A setter shortens an air cylinder's stroke by screwing this part along the rear rod, and it then stops the rod against the cap. Distances start at its inner face, on which a soft bumper 30 mm across rests. The bumper's neck is 22.3 mm in diameter and 5 mm long, with a 23 mm barb at 3 to 3.5 mm that must be held. At full stroke the rod is 16 mm thick up to 3 mm inside that face and M12x1.25 from there outward. The part must be able to move 20 mm inward over the thick length. A lock nut, 18 mm across flats, jams against its outer end, which lies at 35 mm. The load is 1,056 N steady and about 2.5 kN as a blow. It works indoors near machinery, and 20,000 are made each year.

Only the outer end can be threaded, because the rest has to slide over the 16 mm rod. I bore it to 16.5 mm for the first 23 mm and tap M12x1.25 through the last 12 mm. The thread then starts 20 mm from the rod's shoulder, which is the travel asked for. One diameter of steel thread is ample for 2.5 kN.

The part is turned from 11SMnPb30, which cuts and taps quickly, and zinc plated with a yellow passivation against rust.

The outside is 29.5 mm, so it backs nearly the whole 30 mm bumper. A 22 mm bore grips the bumper's neck, and a groove 23.3 mm across, from 3 to 5.5 mm deep, catches the barb. It leaves 3.1 mm of wall.

A hexagon, 27 mm across flats and 10 mm long, is milled on the outer end, next to the lock nut, so the setter can hold one and turn the other.

The part in CadQuery (millimetres):

```python
"""Stop sleeve."""

import math

import cadquery as cq

EDGE = 0.5
ROD_CLEAR = 16.5
END_D = 12
SLEEVE_D, SLEEVE_L, SLEEVE_AF, SLEEVE_HEX, SLEEVE_EDGE = 29.5, 35, 27, 10, 1.2
SLEEVE_THREAD = 12
NECK_D = 22
NECK_L = 5
BARB_GROOVE = (23.3, 3, 2.5)
SLEEVE_BORES = [(NECK_D + 2 * EDGE, 0), (NECK_D, EDGE), (NECK_D, NECK_L + EDGE), (ROD_CLEAR, NECK_L + EDGE),
                (ROD_CLEAR, SLEEVE_L - SLEEVE_THREAD)]


def revolved(outline):
    """An outline of (diameter, z) revolved about z, closed along the axis."""
    ends = [(0, outline[-1][1]), (0, outline[0][1])]
    return (
        cq.Workplane("XZ")
        .polyline([(d / 2, z) for d, z in outline + ends])
        .close()
        .revolve(360, (0, 0, 0), (0, 1, 0))
    )


def disc(d, z, width):
    return cq.Workplane("XY", origin=(0, 0, z)).circle(d / 2).extrude(width)


hex_cutter = (
    cq.Workplane("XY", origin=(0, 0, SLEEVE_L - SLEEVE_HEX))
    .circle(SLEEVE_D)
    .polygon(6, SLEEVE_AF / math.cos(math.pi / 6))
    .extrude(SLEEVE_HEX)
)

sleeve = (
    cq.Workplane("XY")
    .circle(SLEEVE_D / 2)
    .extrude(SLEEVE_L)
    .faces(">Z")
    .edges()
    .chamfer(SLEEVE_EDGE)
    .cut(hex_cutter)
    .cut(revolved(SLEEVE_BORES))
    .cut(disc(*BARB_GROOVE))
    .faces(">Z")
    .workplane(origin=(0, 0, SLEEVE_L))
    .hole(END_D)
)

result = sleeve
```
